The spine inside a sampler's column holds its Z guide and drive. Datum: lead screw axis, top of the base plate; z up.

- Base plate at y -32: M4, x ±14, z -35.5 and -67
- Rail, 9 wide, on y -24, x 0, z -28 to 186: M3 every 40 from z -21
- Bearing block, z -52 to -40, and motor plate, z -88 to -82: M3, x ±10; both must line up with the screw
- Buffers: M3, x -5.5, z -32 and 190. Switch: M3, x 2.5 and 10.5, z 192
- Tube above z -26, inside x ±13.5, y from -32.5: M3 from the right, y -28, z -22.5 and -16.5
- Cap at z 198: M3, x -1.5 and 6.5, y -28
- The switch's 2 mm lead runs down the left edge under a strip: M2, y -26.3, z -4, 52, 108, 164

Stall moment 21.6 N m. 200 a year.

Rail, bearing and motor must share one line, so I put them all on one milled bar. Two grooves, 1 mm deep, locate bearing block and motor plate. They are cut in the same set-up as the rail face, so no screw's play enters in y or z. Sideways the grooves are open and the rail has no shoulder, so there the M3 screws leave about 0.2 mm each way. The rail is therefore clocked parallel to the bar's right edge, and the screws of bearing block and motor plate are tightened only with the lead screw in and the carriage run down, before the base plate covers them.

Between base plate and rail there are 8 mm, and that is the thickness. Inside the tube the bar is 22.5 wide. Its right edge touches the tube's wall, so the side screws pull on solid metal, and 4.5 mm stays free on the left. Below the tube it widens to 38 for the base screws.

The stall bends it across its thickness. At a rail screw, with the lead's groove taken off, about 200 mm³ is left: 21.6 N m gives about 110 MPa, under half of what 6061-T6 yields at, without counting rail or tube.

The groove is 2.6 wide and 2.4 deep, so the lead lies below the strip. It is milled last, with the bar on edge.

The part in build123d (millimetres):

```python
"""Column spine. Carries the Z rail, bearing and motor; the tube is screwed to its right edge"""

from build123d import *

RIGHT = (1, 0, 0)
LEFT = (-1, 0, 0)
BACK = (0, 1, 0)
FRONT = (0, -1, 0)
DOWN = (0, 0, -1)


def grid(xs, ys, zs):
    """Every combination of the given coordinates; each is a number or several."""
    many = lambda v: [v] if isinstance(v, (int, float)) else list(v)
    return [(x, y, z) for x in many(xs) for y in many(ys) for z in many(zs)]


def both(half, middle=0):
    return middle - half, middle + half


def row(middle, pitch, count):
    return [middle + pitch * (k - (count - 1) / 2) for k in range(count)]


PITCH = {2: 0.4, 2.5: 0.45, 3: 0.5, 4: 0.7, 5: 0.8, 6: 1, 8: 1.25}  # ISO metric coarse
CLEAR = {2: 2.4, 2.5: 2.9, 3: 3.4, 4: 4.5, 5: 5.5}  # ISO 273, medium
MGN9 = dict(wide=9, high=6.5, pitch=20, screw=3, sink=3.5, top=10, gap=2, across=20, long=39.9, holes=(16, 15), deep=3)
SWITCH_HOLES = 8
SWITCH_HOLES_AT = 12.5
BUFFER_D = 7
TUBE_X = both(15)
TUBE_WALL = 1.5
CAP_Z = 198
PLATE_Y = (-37, -32)
SPINE_X, SPINE_FACE, SPINE_FOOT_X, SPINE_FOOT_Z = (-9, TUBE_X[1] - TUBE_WALL), -24, both(19), (-93, -29.5)
SPINE_Y = (PLATE_Y[1] + SPINE_FACE) / 2
SPINE_SCREWS = grid(both(14), PLATE_Y[0], (-35.5, -67))
CAP_SCREWS, TUBE_SCREWS = grid((-1.5, 6.5), SPINE_Y, CAP_Z), grid(TUBE_X[1], SPINE_Y, (-22.5, -16.5))
Z_RANGE = [-59, 73]
Z_RAIL_HOLES = 11
Z_SLIDE_Z = 72
Z_BLOCK_PITCH = 43
Z_RAIL_Z = Z_SLIDE_Z + sum(Z_RANGE) / 2
Z_RAIL_SCREW_Z = row(Z_RAIL_Z, MGN9["pitch"], Z_RAIL_HOLES)[::2]
Z_BUFFERS = grid(-5.5, SPINE_FACE, both((Z_RANGE[1] - Z_RANGE[0] + Z_BLOCK_PITCH + MGN9["long"] + BUFFER_D) / 2, Z_RAIL_Z))
Z_BEARING_Z, Z_PLATE_Z, Z_SEAT, Z_FIXING_X = (-52, -40), (-88, -82), 1, both(10)
Z_CARRIAGE_Z = both(33.5, Z_SLIDE_Z)
Z_SWITCH_X, Z_SWITCH_Z = 6.5, Z_CARRIAGE_Z[1] + Z_RANGE[1] + 1
Z_SWITCH_POSTS = grid(both(SWITCH_HOLES / 2, Z_SWITCH_X), SPINE_FACE, Z_SWITCH_Z + SWITCH_HOLES_AT)
DUCT_Y, DUCT_Z, DUCT_WIDE, DUCT_DEEP = -29.9, (-21, 184), 2.6, 2.4  # the Z home switch's lead lies in a groove in the spine's left edge, under a strip
DUCT_SCREWS = grid(SPINE_X[0], -26.3, row(80, 56, 4))


def facing(point, way):
    """A place whose -z points along way: how a screw sits, and how a hole is drilled."""
    return Plane(point, x_dir=BACK if way[0] else RIGHT, z_dir=-Vector(way)).location


def block(x, y, z, mode=Mode.ADD):
    """A box between two x, two y and two z."""
    with Locations((sum(x) / 2, sum(y) / 2, sum(z) / 2)):
        Box(abs(x[1] - x[0]), abs(y[1] - y[0]), abs(z[1] - z[0]), mode=mode)


def rod(points, way, d, long, mode=Mode.ADD):
    with Locations(*[facing(p, way) for p in points]):
        Cylinder(d / 2, long, align=(Align.CENTER, Align.CENTER, Align.MAX), mode=mode)


def drill(points, way, d, deep):
    rod(points, way, d, deep, Mode.SUBTRACT)


def tap(points, way, size, deep, through=False):
    """A tapped hole; a blind one is drilled three pitches deeper."""
    drill(points, way, size, deep)
    if not through:
        drill(points, way, size - PITCH[size], deep + 3 * PITCH[size])


def counterbore(points, way, size, deep, seat):
    """For ISO 4762, whose head sits seat deep."""
    drill(points, way, CLEAR[size], deep)
    drill(points, way, {2.5: 5, 3: 6, 4: 7.5}[size], seat)


def outline(corners, mode=Mode.ADD):
    """A polygon through (u, v) or (u, v, corner radius)."""
    with BuildSketch() as shape:
        turning = sum(a[0] * b[1] - a[1] * b[0] for a, b in zip(corners, corners[1:] + corners[:1]))
        Polygon(*[c[:2] for c in corners[:: 1 if turning > 0 else -1]], align=None)
        for c in corners:
            if len(c) == 3:
                fillet(shape.vertices().sort_by_distance((*c[:2], 0))[0], c[2])
    add(shape.sketch, mode=mode)


def across_x(x):
    """Sketch plane with u = y and v = z."""
    return Plane.YZ.offset(x)


def across_y(y):
    """Sketch plane with u = x and v = z; it extrudes toward the front."""
    return Plane.XZ.offset(-y)


def moved(points, by):
    return [tuple(Vector(p) + Vector(by)) for p in points]


front, thick = PLATE_Y[1], SPINE_FACE - PLATE_Y[1]
(left, right), (heel, toe), (bottom, shoulder) = SPINE_X, SPINE_FOOT_X, SPINE_FOOT_Z
with BuildPart() as spine:
    with BuildSketch(across_y(SPINE_FACE)):
        outline([(heel, bottom), (toe, bottom), (toe, shoulder, 1), (right, shoulder, 3), (right, CAP_Z), (left, CAP_Z), (left, shoulder, 3), (heel, shoulder, 1)])
    extrude(amount=thick)
    for low, high in (Z_BEARING_Z, Z_PLATE_Z):  # grooves locate the bearing block and the motor plate
        block(SPINE_FOOT_X, (SPINE_FACE - Z_SEAT, SPINE_FACE), (low, high + 0.1), Mode.SUBTRACT)
        counterbore(grid(Z_FIXING_X, front, (low + high) / 2), BACK, 3, thick, 3.3)
    tap([(x, front, z) for x, _, z in SPINE_SCREWS], BACK, 4, thick, through=True)
    tap(grid(0, SPINE_FACE, Z_RAIL_SCREW_Z) + Z_BUFFERS + Z_SWITCH_POSTS, FRONT, 3, thick, through=True)
    tap(moved(TUBE_SCREWS, (-TUBE_WALL, 0, 0)), LEFT, 3, 8)
    tap(CAP_SCREWS, DOWN, 3, 9)
    with BuildSketch(across_x(left)), Locations((DUCT_Y, sum(DUCT_Z) / 2)):
        SlotOverall(DUCT_Z[1] - DUCT_Z[0], DUCT_WIDE, rotation=90)
    extrude(amount=DUCT_DEEP, mode=Mode.SUBTRACT)
    tap(DUCT_SCREWS, RIGHT, 2, 5)

result = spine.part
```
